In a robot joint, planet gears on the output run inside a fixed ring gear, and this housing must hold the output's bearing true to that ring under 20 N·m of tilt and 72 N·m of torque. With the ring's 79 mm flange as datum and forwards positive, the ring's 57.99 mm pilot reaches 6 mm, with a 1.1 mm chamfer at its end; the bearing, 51 mm outside and 5 mm wide, starts at 7.5 mm, and a cap seats at 6.5 mm, fits over the housing with a 55 mm bore, chamfered 3.8 mm at its mouth, and clamps the bearing's outer ring through a shim. Eight M3 screws on a 68 mm circle from 22.5° and two 3 mm dowels at 102° and 282° pass through, the output turns inside at 43.5 mm across, and 1,500 housings are needed a year.

Gear ring and bearing share one piece here, so only one part's error lies between them. It is turned from 7075 tube, and the bearing seat is cut in a collet that runs true to the ring's seat.

Between the two seats stands a shoulder of 47.6 mm bore and only 1.3 mm thick, which the tilting moment loads. That is why the alloy is 7075. A 1 mm chamfer in the corner behind it thickens its root and fits the ring's own chamfer.

The sleeve round the bearing is 54.97 mm outside, 2 mm thick, and rises from a 3.5 mm cone that stiffens its foot. It ends 0.2 mm short of the bearing's face, so the cap clamps the bearing and not the sleeve. Screw holes are 3.4 mm and dowel holes 3.1 mm, so the centring is left to the turned seats. Slots between the screws save weight.

The model, in build123d:

```python
"""Bearing housing. Holds both the gear ring and the output bearing, and so centres the planets in the ring.

Z runs forwards; the face of the ring's flange, the brief's datum, is at Z = 49.5.
"""

import math
from build123d import *

BODY_D = 79
HOUSING_Z = (49.5, 56)
SEAM = 0.2
LEAD_IN = 0.3
CLEARANCE = {2: 2.4, 2.5: 2.9, 3: 3.4}
FRONT_PCD = 68
FRONT_SCREW_ANGLE = 22.5
DOWEL_ANGLE = 102
DOWEL_D = 3
DOWEL_PLAY = 0.1
KIDNEY_PCD, KIDNEY_W, KIDNEY_ARC = 69, 6.4, 18  # lightening slots between the screws
HOUSING_LIP_START = 55.7
HOUSING_LIP_BORE = 47.6
HOUSING_CORNER = 1
CAP_PILOT_D = 55
CAP_PILOT_PLAY = 0.03
HOUSING_CONE = 3.5
OUTPUT_BEARING, OUTPUT_BEARING_AT = (40, 51, 5), 57
RING_2_D = 58
RING_2_MOUTH = 0.7


def polar(r, angle):
    return r * math.cos(math.radians(angle)), r * math.sin(math.radians(angle))


def pattern(r, count, first=0):
    return [polar(r, first + 360 * k / count) for k in range(count)]


FRONT_SCREWS = pattern(FRONT_PCD / 2, 8, FRONT_SCREW_ANGLE)
DOWELS = pattern(FRONT_PCD / 2, 2, DOWEL_ANGLE)
BEARING_END = OUTPUT_BEARING_AT + OUTPUT_BEARING[2]


def chamfered(points):
    """The corners of a closed half section; a third number on a corner is its chamfer."""
    out = []
    for k, (r, z, *c) in enumerate(points):
        for other in (points[k - 1], points[(k + 1) % len(points)]) if c else ():
            share = c[0] / math.dist((r, z), other[:2])
            out.append((r + (other[0] - r) * share, z + (other[1] - z) * share))
        if not c:
            out.append((r, z))
    return out


def half_section(points):
    with BuildSketch(Plane.XZ) as section:
        with BuildLine():
            Polyline(*chamfered(points), close=True)
        make_face()
    return section.sketch


def prism(sketch, start, end, mode=Mode.ADD):
    extrude(sketch.moved(Pos(0, 0, min(start, end))), amount=abs(end - start), dir=(0, 0, 1), mode=mode)


def holes(places, d, start, end, mouth=0, point=0):
    """Holes from start to end, with a chamfer at the mouth and the drill's point beyond the end."""
    way = math.copysign(1, end - start)
    rim = [(d / 2 + mouth, start), (d / 2, start + way * mouth)] if mouth else [(d / 2, start)]
    with BuildPart() as drill:
        revolve(half_section([(0, start), *rim, (d / 2, end), (0, end + way * point)]), Axis.Z)
    with Locations(*places):
        add(drill.part, mode=Mode.SUBTRACT)


def kidneys():
    """A slot midway between neighbouring screws; next to a dowel it is a plain hole."""
    with BuildSketch() as slots:
        for angle in range(0, 360, 45):
            if abs(angle % 180 - DOWEL_ANGLE) < KIDNEY_ARC:
                with Locations(polar(KIDNEY_PCD / 2, angle)):
                    Circle(KIDNEY_W / 2)
            else:
                SlotArc(Edge.make_circle(KIDNEY_PCD / 2, Plane.XY.rotated((0, 0, angle - KIDNEY_ARC / 2)), 0, KIDNEY_ARC), KIDNEY_W)
    return slots.sketch


HOUSING_SLEEVE_R, HOUSING_END = (CAP_PILOT_D - CAP_PILOT_PLAY) / 2, BEARING_END - 0.2
HOUSING_PROFILE = [(RING_2_D / 2, HOUSING_Z[0], RING_2_MOUTH), (BODY_D / 2, HOUSING_Z[0], SEAM), (BODY_D / 2, HOUSING_Z[1], SEAM), (HOUSING_SLEEVE_R, HOUSING_Z[1], HOUSING_CONE),
                   (HOUSING_SLEEVE_R, HOUSING_END, LEAD_IN), (OUTPUT_BEARING[1] / 2, HOUSING_END, LEAD_IN), (OUTPUT_BEARING[1] / 2, OUTPUT_BEARING_AT),
                   (HOUSING_LIP_BORE / 2, OUTPUT_BEARING_AT), (HOUSING_LIP_BORE / 2, HOUSING_LIP_START), (RING_2_D / 2, HOUSING_LIP_START, HOUSING_CORNER)]

with BuildPart() as housing:
    revolve(half_section(HOUSING_PROFILE), Axis.Z)
    holes(FRONT_SCREWS, CLEARANCE[3], *HOUSING_Z)
    holes(DOWELS, DOWEL_D + DOWEL_PLAY, *HOUSING_Z, mouth=LEAD_IN)
    prism(kidneys(), *HOUSING_Z, Mode.SUBTRACT)

result = housing.part
```
